Inside each lifting arm of a tracked robot, small rollers back up the arm's own 42 mm wide rubber track where it lands on step edges, which can put 1 kN on one roller. Measured from the arm plate's face, the roller's two 12 x 28 x 8 mm bearings occupy 10 to 18 mm and 40 to 48 mm, the axle's foot stands 7 mm high, and the track is centred at 29 mm, with its inner face 35 mm from the roller's axis and horns 21 mm wide and 15 mm high. They work in grit and water, and the year's build takes 800.

Horns have to pass through the middle of a roller only 70 mm across. A groove 22 mm wide and 16 mm deep lets them, but leaves a core of just 38 mm. The groove therefore lies exactly between the two bearings: each bearing sits under a full tread with 21 mm of wall, and the core needs only a 23.8 mm bore, which leaves 7.1 mm.

The roller is 40 mm wide and stands 2 mm off the axle's foot. The shoulder between the seats stops both outer rings.

I turn it from black acetal bar, which resists water and needs no grease against the rubber. At 800 a year a mould could be argued for, but these thick walls would sink and cool slowly, and the seats would need turning anyway. They are bored to 27.8 mm for a firm press fit.

The model, in CadQuery:

```python
"""Flipper roller.

z runs outward from the robot's middle plane. The arm plate's face is at z = 362, and the brief's distances run back from it.
"""

import cadquery as cq

HORN_HEIGHT = 15
HORN_WAY = 22
FLIPPER_Y = 333
ROLLER_R = 35
ROLLER_WIDTH = 40
ROLLER_BEARINGS = (314, 344)
ROLLER_BEARING = (12, 28, 8)

PLASTIC_FIT = 0.2
ROLLER_FACES, ROLLER_SEAT = (FLIPPER_Y - ROLLER_WIDTH / 2, FLIPPER_Y + ROLLER_WIDTH / 2), ROLLER_BEARING[1] - PLASTIC_FIT

roller = (
    cq.Workplane("XY", origin=(0, 0, ROLLER_FACES[0]))
    .circle(ROLLER_R)
    .extrude(ROLLER_WIDTH)
    .faces("<Z or >Z")
    .edges()
    .chamfer(1.5)
)

# Two treads, with a way for the horns between them.
horn_way = (
    cq.Workplane("XY", origin=(0, 0, FLIPPER_Y - HORN_WAY / 2))
    .circle(ROLLER_R + 1)
    .circle(ROLLER_R - HORN_HEIGHT - 1)
    .extrude(HORN_WAY)
)
roller = roller.cut(horn_way)

# From the outer seat through the shoulder to the inner seat.
roller = (
    roller.faces(">Z")
    .workplane(origin=(0, 0, 0))
    .cboreHole(ROLLER_SEAT - 4, ROLLER_SEAT, ROLLER_FACES[1] - ROLLER_BEARINGS[1])
    .faces("<Z")
    .workplane(origin=(0, 0, 0))
    .hole(ROLLER_SEAT, ROLLER_BEARINGS[0] + ROLLER_BEARING[2] - ROLLER_FACES[0])
)
roller = roller.faces("<Z or >Z").edges(cq.selectors.RadiusNthSelector(0)).chamfer(0.5)

result = roller
```
